A junction board has to stand upright in a machine housing, facing the side cover, so that an electrician reaches its plugs once that cover is off.

Datum: the tray's top, below the middle of the board's length. x runs inward, away from the cover; y runs along the board.
- Board: 160 x 90 mm, its middle 75 mm up, with M3 fixings at y = -75, 0 and 75, 40 above and below its middle. Its back needs 8 mm of air from whatever carries it, which stands at x = 0.
- Tray: begins only at y = -35. It has M4 threads at x = 17, y = -10 and y = 70.
- A connector stands from y = 88 onward.

Pressing in a plug may take 100 N at 105 mm height. No oil or water gets in. 300 are needed each year.

One bend makes the stand: the foot runs inward under the housing's free space, and the upright faces the cover. It is laser-cut from 2 mm galvanised sheet, which needs no paint.

The upright is 170 x 125 mm. It shows 5 mm beyond each end of the board and 10 mm above the top fixings. Six drilled 4.2 mm holes take press-in standoffs. Standoffs of 10 mm through the 2 mm sheet give the 8 mm of air.

The foot is 28 mm deep, with two 4.5 mm holes at the tray's threads. They sit off-centre because the tray starts only 35 mm in front of the middle; the rest of the foot overhangs.

A plug pressed in with 100 N at 105 mm bends the heel with 10.5 N m. Over 170 mm of width that is 93 MPa, which this sheet bears.

The model, in CadQuery:

```python
"""Board plate. The foot lies on z = 0 and runs along +x; the board stands off the upright's outer face."""

import cadquery as cq

CLEAR = {3: 3.4, 4: 4.5, 5: 5.5, 6: 6.6, 8: 9, 10: 11, 12: 13.5, 16: 18}
BOARD_PLATE = dict(w=170, h=125, foot=28, t=2, screw=17, screws=(-10, 70), post=4.2, board_z=75)  # stands on the tray, facing the side cover
BOARD = dict(holes=(75, 80))


def angle_section(a, b, t):
    """A bent angle with its heel at the origin, legs a along x and b along y, inner radius t."""
    return (
        cq.Sketch()
        .polygon([(0, 0), (a, 0), (a, t), (t, t), (t, b), (0, b), (0, 0)])
        .vertices(cq.selectors.NearestToPointSelector((t, t, 0)))
        .fillet(t)
        .reset()
        .vertices(cq.selectors.NearestToPointSelector((0, 0, 0)))
        .fillet(2 * t)
        .reset()
    )


BOARD_HOLES = [(a * BOARD["holes"][0], b * BOARD["holes"][1] / 2) for a in (-1, 0, 1) for b in (-1, 1)]
BOARD_POSTS = [(-x, BOARD_PLATE["board_z"] + y) for x, y in BOARD_HOLES]

b = BOARD_PLATE
plate = (
    cq.Workplane("XZ")
    .placeSketch(angle_section(b["foot"], b["h"], b["t"]))
    .extrude(b["w"] / 2, both=True)
)
screw_holes = (
    cq.Workplane("XY")
    .pushPoints([(b["screw"], y) for y in b["screws"]])
    .circle(CLEAR[4] / 2)
    .extrude(b["t"])
)
post_holes = (
    cq.Workplane("YZ")
    .pushPoints(BOARD_POSTS)
    .circle(b["post"] / 2)
    .extrude(b["t"])
)

result = plate.cut(screw_holes).cut(post_holes)
```
